The plastic hub cap of a rover's wheel sits under the four wheel nuts. Plastic creeps, so the nuts' force must bypass it on its way to the metal rim plate behind. This piece does that, and also passes the drive from the cap to the bolt.

- Bolt M5; lock nut 8 mm across flats.
- Clamp force 4 kN.
- At each bolt the cap is 7 mm thick, with an 8.0 mm hole. The nut sits in a recess 12.5 mm wide.
- Side force at peak torque: 110 N a bolt.
- It must stay in the cap when the wheel comes off.
- Four wheels, four bolts each: 16 a year.

A flanged sleeve takes the nut's force down to the rim plate. Its shank is 7 mm long under the flange, as thick as the cap, so metal meets metal while the flange just holds the plastic down.

The shank is 8.06 mm, a light press in the 8.0 mm hole, so the sleeve stays put. A short lead-in, 7.4 mm at the tip, starts it straight. That tip is the weakest section: 4 kN on 19 mm² is 208 MPa, close enough to the yield of 6061-T6 that the nuts need a torque wrench.

The flange is 11 mm wide and 1 mm thick: wider than the nut's corners, narrower than the recess. Sideways, 110 N on 8 × 7 mm of plastic is only 2 MPa. Sixteen small round pieces are quick to turn from 12 mm bar and part off.

The model, in build123d:

```python
"""Cap sleeve. Takes a wheel nut's force through the hub cap."""

from build123d import *

CLEAR = {3: 3.4, 4: 4.5, 5: 5.5, 6: 6.6, 8: 8.4, 10: 10.5}  # clearance holes
CAP_SEAT = 7
CAP_SLEEVE = (8, 11)
SLEEVE_FLANGE_T = 1


def outline(points, radius=0, plane=Plane.XY):
    with BuildSketch(plane, mode=Mode.PRIVATE) as shape:
        Polygon(*points, align=None)
        if radius:
            fillet(shape.vertices(), radius)
    return shape.sketch


def turn(profile):
    """Revolves (radius, z) points about z."""
    revolve(outline(profile, plane=Plane.XZ), Axis.Z)


def sleeve_profile(bolt, shank, flange, length):
    return [(CLEAR[bolt] / 2, 0), (shank / 2 - 0.3, 0), (shank / 2 + 0.03, 0.5), (shank / 2 + 0.03, length - SLEEVE_FLANGE_T), (flange / 2, length - SLEEVE_FLANGE_T), (flange / 2, length), (CLEAR[bolt] / 2, length)]


CAP_SLEEVE_PROFILE = sleeve_profile(5, *CAP_SLEEVE, CAP_SEAT + SLEEVE_FLANGE_T)

with BuildPart() as sleeve:
    turn(CAP_SLEEVE_PROFILE)

result = sleeve.part
```
